A small gear motor turns a worm through a tang. Your part joins the motor to the worm's housing and closes that housing.

Datum: the common axis.
- Motor: 16 mm diameter; centring boss 6 mm, 1 high; two M2 threads, 4 deep, on an 11 mm circle at 45° and 225°. The 3 mm shaft stands out 7 mm; its last 3 mm are the tang.
- Worm: its end has a slot 3 mm deep and is flush with its ball bearing, 4 x 12 x 4. Both stand 1 mm out of the housing. The outer ring must be centred and held; the inner ring turns.
- Housing: flat end face; two M2 threads, both on one side, 10.5 mm from the axis and 3.5 mm either side of the middle.

Torque is 0.09 N m. Dry, greased space. Quantity: 150 a year.

Motor and worm must share an axis, so one piece centres both. A 12.02 mm recess, 1 mm deep, fits over the bearing's outer ring, and a 6.1 mm recess on the other face takes the motor's boss. A further step of 9 mm clears the turning inner ring.

Thickness follows from the tang. At 5.5 mm the worm's end is 4.5 mm from the motor's face, so the tang enters the slot by 2.5 mm and stops 0.5 mm short of its floor. The motor then never pushes on the worm.

The motor's screws go in from the worm's side before the housing is closed. Their heads are sunk, which leaves a 2.2 mm web, and an M2 x 6 screw reaches 3.8 mm into the 4 mm threads.

The outline is 16 mm wide like the motor, and extends to one side for the two housing screws. Both faces are milled from 6061-T6; 0.09 N m asks nothing of its strength.

The model, in CadQuery:

```python
"""Rotation motor mount."""

from math import cos, radians, sin
import cadquery as cq

SLIP = 0.02
ROLL_MOTOR = dict(d=16, gearbox=16, long=41, shaft=3, tang=(1.5, 3), out=7, boss=6, boss_h=1, pcd=11, screws=2, thread=2, deep=4)
ROLL_WORM = dict(module=0.8, d=10, teeth=60, half=6, face=6, bearing=(4, 12, 4), near=11.5, far=12, notch=25.2)  # 604 bearings, near and far from the mesh
ROLL_CASE = dict(back=7.5, y0=-7.5, y1=9.5, foot=25, foot_t=4, ear=13, ear_t=4, window=10.5, rib=2)  # from the middle of the worm
ROLL_EAR_SCREWS = [(-10.5, -3.5), (-10.5, 3.5)]
MOUNT_T, MOUNT_WEB, MOUNT_RECESS = 5.5, 2.2, 1  # the mount is centred by the worm's near bearing
CLEAR = {1.6: 1.8, 2: 2.4, 2.5: 2.9, 3: 3.4, 4: 4.5, 5: 5.5, 6: 6.6}
CAP_HEAD = {1.6: (3, 1.5), 2: (3.8, 1.5), 2.5: (4.5, 2), 3: (5.5, 2.5), 4: (7, 3), 5: (8.5, 4)}


def polar(r, angle):
    return r * cos(radians(angle)), r * sin(radians(angle))


def motor_holes(motor, start=45):
    return [polar(motor["pcd"] / 2, start + 360 * k / motor["screws"]) for k in range(motor["screws"])]


size = ROLL_WORM
motor = ROLL_MOTOR
screws = ROLL_EAR_SCREWS

mount = (
    cq.Workplane("XY")
    .center((motor["d"] / 2 - ROLL_CASE["ear"]) / 2, 0)
    .rect(ROLL_CASE["ear"] + motor["d"] / 2, motor["d"])
    .extrude(MOUNT_T)
    .edges("|Z")
    .fillet(1)
)

mount = (
    mount.faces(">Z")
    .workplane(origin=(0, 0, MOUNT_T))
    .hole(size["bearing"][1] + SLIP, MOUNT_RECESS)
    .pushPoints([(0, 0)])
    .hole(size["bearing"][1] - 3, MOUNT_RECESS + 0.5)  # clears the inner ring
    .pushPoints([(0, 0)])
    .hole(motor["shaft"] + 0.5, MOUNT_T)
    .pushPoints(motor_holes(motor))
    .hole(CAP_HEAD[motor["thread"]][0] + 0.4, MOUNT_T - MOUNT_WEB)
    .pushPoints(motor_holes(motor))
    .hole(CLEAR[motor["thread"]], MOUNT_T)
    .pushPoints(screws)
    .hole(CLEAR[2], MOUNT_T)
)

mount = (
    mount.faces("<Z")
    .workplane(origin=(0, 0, 0))
    .hole(motor["boss"] + 0.1, motor["boss_h"] + 0.2)
)

result = mount
```
